If a trailer's ball coupling lets go, a loop of 5 mm steel rope keeps the trailer behind the car. This part anchors that loop to the drawbar.

- The drawbar is a galvanised steel tube, 60 mm square with a 4 mm wall. The anchor sits on the centreline of its flat underside, 310 mm behind the tow ball; take that point as datum.
- Two coupling bolt heads, 21 mm across corners, stand on the same face, on its centreline, 70 and 160 mm ahead of the datum.
- The rope must thread through with room for its end ferrule, and swing freely.
- Load: the weight of a 750 kg trailer, 7.4 kN, pulling forward and up to 30 degrees to the side.
- Exposed to road salt and stones for the trailer's life.
- 25 a year.

The anchor must hold 7.4 kN and never work loose, so I weld it to the drawbar before galvanising. There is then no bolt to rust or lose. It is one laser-cut plate of 8 mm S235, standing on edge along the pull.

The foot is 64 mm long, which leaves about 28 mm to the coupling's bolt heads. The hole is 16 mm, giving the rope 11 mm of spare width for its ferrule, and sits only 20 mm below the drawbar to keep the lever short. A straight pull bends the foot with 148 N m, or 28 MPa. At 30 degrees the sideways half of the pull bends the plate about its thin axis: 3.7 kN x 20 mm on the 671 mm³ that the foot's rounded corners leave gives 110 MPa. The forward part adds about 24, which makes 134 MPa against a yield of 235.

Below the hole 12 mm of steel remains. The lower corners are rounded at 16 mm so that the rope has no point to catch on. The laser leaves the edges of both faces square, with no radius at all, and under load they would cut into the rope's wires. So both rims of the hole and the plate's free outer edges are rounded to 2 mm before the plate is welded on. Only the foot's two long edges stay square, for the weld.

CAD program (FreeCAD, mm):

```python
"""Safety eye."""

import FreeCAD as App
import Part
from FreeCAD import Vector

SAFETY_EYE_DROP = 20
SAFETY_EYE_T = 8
X = Vector(1, 0, 0)

corners = [(-32, 0), (-20, -2 * SAFETY_EYE_DROP), (20, -2 * SAFETY_EYE_DROP), (32, 0)]
points = [Vector(-SAFETY_EYE_T / 2, y, z) for y, z in corners]
outline = Part.makePolygon(points + points[:1])
eye = Part.Face(outline).extrude(X * SAFETY_EYE_T)

lower_corners = [e for e in eye.Edges
                 if abs(e.CenterOfMass.x) < 0.1 and e.CenterOfMass.z < -2 * SAFETY_EYE_DROP + 0.1]
eye = eye.makeFillet(16, lower_corners)

eye = eye.cut(Part.makeCylinder(16 / 2, 2 * SAFETY_EYE_T, Vector(-SAFETY_EYE_T, 0, -SAFETY_EYE_DROP), X))

rims = [e for e in eye.Edges
        if abs(e.CenterOfMass.x) > SAFETY_EYE_T / 2 - 0.1 and e.CenterOfMass.z < -0.1]
eye = eye.makeFillet(2, rims)  # spares the rope's wires; the foot's long edges stay square for the weld

result = eye
Part.show(result)
```
